- Rides on a sampler's needle guide; with it the machine slides accessories' lids open.
- Datum: the middle of its seat, a flat web 3 thick.
- Two countersunk M3 screws, 8 long, come up through the web, 3.6 left and right of the middle.
- Push: 10 N at any height, front to back or sideways.
- The guide rises 49 mm. At the top a shelf is 16 above the seat.
- On the way up it passes a plate 4 behind the middle, and another guide's arm 8 to the right. It must touch neither.
- The web's front edge is 4.5 ahead of the middle.
- Indoors; 500 a year.

The room decides this one. A plain block, 14 wide, 6 deep and 14 high, leaves 1 mm to the plate behind, 1 mm to the arm on the right, and 2 mm under the shelf at the top of the stroke. Its front stays 1.5 inside the web's edge.

I mill it from 6061 plate. It is light, which suits a part that rides on a needle guide.

Two M3 threads, 6 deep, take the screws from below; with 3 mm of web, 5 mm of thread is in use. The depth of 6 leaves 1.5 of metal behind each thread, and 1 in front of it, where the recess in the front takes 0.5.

At its top edge, 10 N tip the block about its lower edge, 3 mm from the screws: 10 x 14 / 3 = 47 N, shared by both.

The front has a round recess, 11 across and 0.5 deep.

The model, in FreeCAD:

```python
"""Lid pusher. Stands on the lower needle guide and rises in front of the syringe holder. With it the head slides the lids of accessories."""

import FreeCAD as App
import Part
from FreeCAD import Vector

PUSHER_S = 14
PUSHER_T = 6
PUSHER_FACE = (11, 0.5)
PUSHER_HOLES = [(-3.6, 0), (3.6, 0)]
DOWN = Vector(0, 0, -1)
FRONT = Vector(0, -1, 0)
PITCH = {2: 0.4, 2.5: 0.45, 3: 0.5, 4: 0.7, 5: 0.8, 6: 1, 10: 1}


def bore(shape, places, normal, d, depth, point=False):
    inward = normal * -1
    for place in places:
        tool = Part.makeCylinder(d / 2, depth, place, inward)
        shape = shape.cut(tool)
        if point:
            tip = Part.makeCone(d / 2, 0, 0.3 * d, place + inward * depth, inward)
            shape = shape.cut(tip)
    return shape


def tap_blind(shape, places, normal, d, depth):
    shape = bore(shape, places, normal, d, depth)
    return bore(shape, places, normal, d - PITCH[d], depth + 3 * PITCH[d], point=True)


pusher = Part.makeBox(PUSHER_S, PUSHER_T, PUSHER_S, Vector(-PUSHER_S / 2, -PUSHER_T / 2, 0))
pusher = bore(pusher, [Vector(0, -PUSHER_T / 2, PUSHER_S / 2)], FRONT, *PUSHER_FACE)
pusher = tap_blind(pusher, [Vector(x, y, 0) for x, y in PUSHER_HOLES], DOWN, 3, 6)

result = pusher.removeSplitter()
Part.show(result)
```
